The camera of a disinfection robot tilts beside a small turning head, and this part carries the tilt servo out from it. Origin: the head's axis at tilt-axis height; x forward, mm.

The head has a flat seat, upright and fore-and-aft, 16.5 to the right of its axis and 20.2 high. It has M3 threads at x = 0, 6 above and 6 below the tilt axis. The tilt axis crosses at x = 79.

The servo's body is 23 × 12.2, centred at x = 73.5, and goes in from the right. Its tabs rest on your part's right face, with 2.2 mm holes 28 apart. Its 2.2 mm lead must cross your part near x = 36, through a bush that needs an 8 mm hole.

The camera swings as close as 15 to the right of the axis. Servo and camera weigh 70 g. UV-C light, chlorine wiping. One per robot, ten a year.

The camera passes 1.5 mm inside the seat's plane, so hardly anything may stand out on that side. A flat plate does this, with the servo put in from the outer side. I cut it by laser from 2 mm stainless 304, which needs no coating against UV-C or chlorine.

The plate is 101 × 20 mm with 4 mm corners, and its height fits the 20.2 mm seat with 0.2 mm of play. Standing on edge it hardly notices the load: 0.7 N × 79 mm / 133 mm³ = 0.4 MPa. The thickness is there for the servo's M2 threads, which get five turns in 2 mm, so no nuts are needed on the camera's side.

The servo window is 23.4 × 12.6 mm and leaves 3.7 mm of metal above and below. Two 3.4 mm holes fix the plate to the head. An 8 mm hole at x = 36 takes the bush for the lead. Tumbling rounds the edges.

CAD program (build123d, mm):

```python
"""Camera arm, drawn lying on its right face: x runs rearward from the head's axis, so the brief's x = 79 is -79 here; y runs up from the tilt axis, and z to the left."""

from build123d import *

TILT_X = -79
ARM_T = 2
ARM_H = 20
ARM_ENDS = (-93, 8)
ARM_SCREW_Z = 6
ARM_LEAD_X = -36
HEAD_LEAD_D = 8
SERVO_L = 23
SERVO_W = 12.2
SERVO_OFFSET = 5.5
SERVO_PITCH = 28
CLEAR = {2: 2.4, 2.5: 2.9, 3: 3.4, 4: 4.5, 5: 5.5, 6: 6.6, 8: 8.4}
CUT = Mode.SUBTRACT


def corners(size, at=(0, 0)):
    """The corners of a rectangle; a pair of points if one side is 0."""
    return sorted({(at[0] + i * size[0] / 2, at[1] + j * size[1] / 2) for i in (-1, 1) for j in (-1, 1)})


SERVO_SCREWS = corners((SERVO_PITCH, 0), (TILT_X + SERVO_OFFSET, 0))


def holes(d, points):
    """Round holes in the sketch that is open."""
    with Locations(*points):
        Circle(d / 2, mode=CUT)


with BuildPart() as arm:
    with BuildSketch():
        with Locations((sum(ARM_ENDS) / 2, 0)):
            RectangleRounded(ARM_ENDS[1] - ARM_ENDS[0], ARM_H, 4)
        with Locations((TILT_X + SERVO_OFFSET, 0)):
            Rectangle(SERVO_L + 0.4, SERVO_W + 0.4, mode=CUT)
        holes(CLEAR[3], corners((0, 2 * ARM_SCREW_Z)))
        holes(2, SERVO_SCREWS)
        holes(HEAD_LEAD_D, [(ARM_LEAD_X, 0)])
    extrude(amount=ARM_T)

result = arm.part
```
